We need the front end of a small servo motor: it bolts to the machine, carries the front bearing and closes the housing. 2,000 a year.

Datum is the mounting face, rearward positive; angles are anticlockwise from the right, seen from the rear.
- Machine: 55 mm square face, 40 mm H7 recess 3 mm deep, M5 screws on a 63 circle at 45, 135, 225 and 315 degrees. Its plate covers our face.
- Bearing: 26 mm outside, from 1.3 to 9.3. It must slide axially and carries 230 N radially. A spring and shim 1.5 mm long in front push it rearward with 90 N and need a stop.
- Housing: front face at 6, bore 43.5, M3 threads on a 51 circle at 33, 123, 213 and 303 degrees. A 2 mm dowel stands out 3 mm at 45 degrees on a 49.2 circle.
- Stator parts begin at 10.3.

Dust and splashes must stay out, and motor heat leaves this way.

Spigot, bearing bore and rear pilot must share one axis, so all three are turned from 6061 bar in one chucking. The square and the holes are milled afterwards. Aluminium also carries the heat to the machine.

The bearing bore is 26.01 mm, so the outer ring can slide. A groove 27.2 mm across and 1.3 wide takes a standard 26 mm circlip as the spring's stop. Behind it, a 27.7 mm groove squeezes a 1 mm O-ring by 15%; that seals the seat and keeps the ring from creeping round.

The pilot is 4 mm long and ends at 10 mm, 0.3 short of the stator parts. It has its own O-ring groove.

The machine plate covers the face, so the M3 heads sink into counterbores 4 mm deep, which leaves 2 mm of metal under them. The dowel hole is 2.1 mm wide and blind: it sets the angle and leaves centring to the pilot.

The model, in CadQuery:

```python
"""Front flange."""

from math import cos, radians, sin, tan
import cadquery as cq

FLANGE_W, FLANGE_CORNER_D, FLANGE_T, FLANGE_EDGE = 55, 74, 6, 0.4
SPIGOT_D, SPIGOT_H, SPIGOT_EDGE = 40, 2.5, 0.5
MOUNT_PCD, MOUNT_HOLE, MOUNT_SINK, MOUNT_ANGLES = 63, 5.8, 7.5, (45, 135, 225, 315)
SCREW_PCD, FRONT_ANGLES, FRONT_SEAT, FRONT_SINK = 51, (33, 123, 213, 303), 4, 7.6
EDGE, LEAD_IN = 0.3, 0.5
CLEARANCE = {2.5: 2.9, 3: 3.4, 4: 4.3}
COUNTERBORE = {2.5: 5, 3: 6}
DRILL_POINT = 140
FRONT_BEARING, FRONT_BEARING_Y = (10, 26, 8, 13.7, 22.6, 4.8), 1.3  # 6000-2RS, floating
BEARING_PLAY = 0.01
CLIP_Y = -1.4
CLIP_GROOVE_D = 27.2
CLIP_GROOVE_W = 1.3
CREEP_GROOVE_D = 27.7
CREEP_RING_Y = FRONT_BEARING_Y + FRONT_BEARING[2] / 2
SMALL_REGISTER = 43.5
PILOT_L = 4
PILOT_PLAY = 0.04
SEAL_DEPTH = 0.75
SEAL_W = 1.4
SEAL_AT = 2
DOWEL_SLIP = 2.1
DOWEL_PCD = 49.2
DOWEL_ANGLE = 45
DOWEL_IN = 3
DOWEL_ROOM = DOWEL_IN + 0.5


def polar(pcd, angle):
    return (pcd / 2 * cos(radians(angle)), pcd / 2 * sin(radians(angle)))


def pattern(pcd, angles):
    return [polar(pcd, angle) for angle in angles]


MOUNT_HOLES = pattern(MOUNT_PCD, MOUNT_ANGLES)
FRONT_SCREWS = pattern(SCREW_PCD, FRONT_ANGLES)
DOWEL = polar(DOWEL_PCD, DOWEL_ANGLE)


def turned(points):
    """A round piece, from the (diameter, z) corners of its half section."""
    section = cq.Workplane("XZ").polyline([(d / 2, z) for d, z in points]).close()
    return section.revolve(360, (0, 0), (0, 1))


def disc(d, start, end):
    return turned([(0, start), (d, start), (d, end), (0, end)])


def point_length(d):
    return d / 2 / tan(radians(DRILL_POINT / 2))


def blind_hole(d, depth):
    """A drilled hole that runs from the origin toward -z."""
    return turned([(0, 0), (d, 0), (d, -depth), (0, -depth - point_length(d))])


def from_front(points):
    """The points in the coordinates of the front workplane, whose y runs toward -y."""
    return [(x, -y) for x, y in points]


def seal_groove(middle):
    """The two flanks of an O-ring groove."""
    return middle - SEAL_W / 2, middle + SEAL_W / 2


def pilot(register, root, way):
    """Corners of a pilot with its O-ring groove, from the root to the tip."""
    d, groove = register - PILOT_PLAY, register - 2 * SEAL_DEPTH
    near, far = seal_groove(SEAL_AT)
    corners = [(d, 0), (d, near), (groove, near), (groove, far), (d, far), (d, PILOT_L - EDGE), (d - 2 * EDGE, PILOT_L)]
    return [(size, root + way * z) for size, z in corners]


bore, back = FRONT_BEARING[1] + BEARING_PLAY, FLANGE_T + PILOT_L
dowel = blind_hole(DOWEL_SLIP, DOWEL_ROOM)
front = cq.Workplane(cq.Plane(origin=(0, 0, 0), xDir=(1, 0, 0), normal=(0, 0, -1)))

flange = (
    cq.Workplane("XY")
    .rect(FLANGE_W, FLANGE_W)
    .extrude(FLANGE_T)
    .intersect(cq.Workplane("XY").circle(FLANGE_CORNER_D / 2).extrude(FLANGE_T))
    .faces("|Z")
    .edges()
    .chamfer(FLANGE_EDGE)
)
spigot = cq.Workplane("XY").circle(SPIGOT_D / 2).extrude(-SPIGOT_H).faces("<Z").edges().chamfer(SPIGOT_EDGE)
flange = flange.union(spigot).union(turned([(0, FLANGE_T), *pilot(SMALL_REGISTER, FLANGE_T, 1), (0, back)]))

# Bearing bore with the grooves of circlip and O-ring
flange = (
    flange.cut(turned([(0, -SPIGOT_H), (bore + 2 * EDGE, -SPIGOT_H), (bore, EDGE - SPIGOT_H),
                       (bore, back - LEAD_IN), (bore + 2 * LEAD_IN, back), (0, back)]))
    .cut(disc(CLIP_GROOVE_D, CLIP_Y, CLIP_Y + CLIP_GROOVE_W))
    .cut(disc(CREEP_GROOVE_D, *seal_groove(CREEP_RING_Y)))
)

flange = (
    flange.copyWorkplane(front)
    .pushPoints(from_front(MOUNT_HOLES))
    .cskHole(MOUNT_HOLE, MOUNT_SINK, 90)
    .copyWorkplane(front)
    .pushPoints(from_front(FRONT_SCREWS))
    .cskHole(COUNTERBORE[3], FRONT_SINK, 90, depth=FRONT_SEAT)
    .copyWorkplane(front)
    .pushPoints(from_front(FRONT_SCREWS))
    .hole(CLEARANCE[3])
    .cut(dowel.translate((*DOWEL, FLANGE_T)))
)

result = flange
```
